The upper deck of a small quadcopter carries the battery and ties the frame together. 400 a year.

Datum: the craft's centre, x across, y aft, at the deck's underside. Four posts with M3 threads stand at (±10, 63) and (±6.5, −28). Two upright plates, 1.5 mm thick, with inner faces at x = ±10, rise past the deck forward of y = −26; the deck must locate them sideways and stop them from moving aft.

A 130 g battery lies on a soft pad from y = −19.5 to 51 and presses with up to 13 N. Its 15 mm strap loops under the deck between y = 17 and 33. A radio receiver, 18 × 11 × 3.6 mm, hangs below at y = 49 on 1 mm tape. A hot video unit ends 10 mm below the datum, and the receiver's body must stay 6 mm clear of it. Mass matters.

Receiver and tape take 4.6 mm of the 10 mm available, which leaves too little air. A bay 1 mm deep in the underside gives 6.4 mm. It measures 19.6 × 15.6 mm, and is cut in the same set-up as the outline when the plate is routed upside down.

The plate is 2 mm 7075-T6, 31 mm wide. Two large windows under the pad and a small one ahead of them take off weight. The side rails left beside the windows are at least 3.9 mm wide. With the whole load at mid-span, 13 N × 91 mm / 4 over 5.2 mm³ gives 57 MPa, a small part of the alloy's strength.

Two slots, 1.7 mm wide and open at the front edge, take the upright plates, and their closed ends stop them. The strap goes round the plain side edges. Two small slots lie near the tail.

The model, in CadQuery:

```python
"""Top plate."""

import cadquery as cq

SIDES = (-1, 1)  # right, left
M3_CLEAR = 3.2
TOP_T = 2
CAGE_T = 1.5
STANDOFF_L = 20
TAIL_Y, REAR_POST, FRONT_POST = 67.3, (10, 63), (6.5, -28)
CAGE_HALF = STANDOFF_L / 2
TOP_FRONT_Y = -35.2
TOP_EDGE = [(13.3, TAIL_Y, 2.5), (15.6, 15, 60), (15.6, TOP_FRONT_Y, 1.5)]
TIE_SLOT, TIE_SLOT_AT = (5.6, 1.7), (2.8, 60.3)
TOP_WINDOWS = [[(10.2, 44, 3), (11.5, 13.5, 3)], [(11.7, 10.5, 3), (11.7, -17.5, 3)], [(2.8, -24, 2), (2.8, -32.5, 2)]]  # two under the pad, a small one ahead of it
BAY, BAY_Y, BAY_DEPTH = (19.6, 15.6, 2.2), 48.5, 1  # the receiver's bay in the top plate's underside, open to the rear window
CAGE_STEP_Y = -26


def two(x, y):
    return [(side * x, y) for side in SIDES]


def rounded(corners):
    """A polygon through (x, y, corner radius)."""
    points = [c[:2] for c in corners]
    sketch = cq.Sketch().polygon(points + points[:1])
    for x, y, r in corners:
        if r:
            sketch.reset().vertices(cq.selectors.NearestToPointSelector((x, y, 0))).fillet(r)
    return sketch.reset()


def symmetric(half):
    return rounded(half + [(-x, y, r) for x, y, r in reversed(half) if x])


POSTS = two(*REAR_POST) + two(*FRONT_POST)

edge, windows, slot_w = symmetric(TOP_EDGE), [symmetric(half) for half in TOP_WINDOWS], CAGE_T + 0.2
bay_w, bay_l, bay_r = BAY
bay = (
    cq.Workplane(origin=(0, BAY_Y, 0))
    .box(bay_w, bay_l, BAY_DEPTH, centered=(True, True, False))
    .edges("|Z")
    .fillet(bay_r)
)

plate = (
    cq.Workplane()
    .placeSketch(edge)
    .extrude(TOP_T)
    # open slots, whose ends stop the upright plates
    .pushPoints(two(CAGE_HALF + CAGE_T / 2, TOP_FRONT_Y))
    .slot2D(2 * (CAGE_STEP_Y - TOP_FRONT_Y) - 0.6 + slot_w, slot_w, 90)
    .cutThruAll()
    .pushPoints(two(*TIE_SLOT_AT))
    .slot2D(*TIE_SLOT, 90)
    .cutThruAll()
    .cut(cq.Workplane().placeSketch(*windows).extrude(TOP_T))
    .cut(bay)
    .pushPoints(POSTS)
    .circle(M3_CLEAR / 2)
    .cutThruAll()
)

result = plate
```
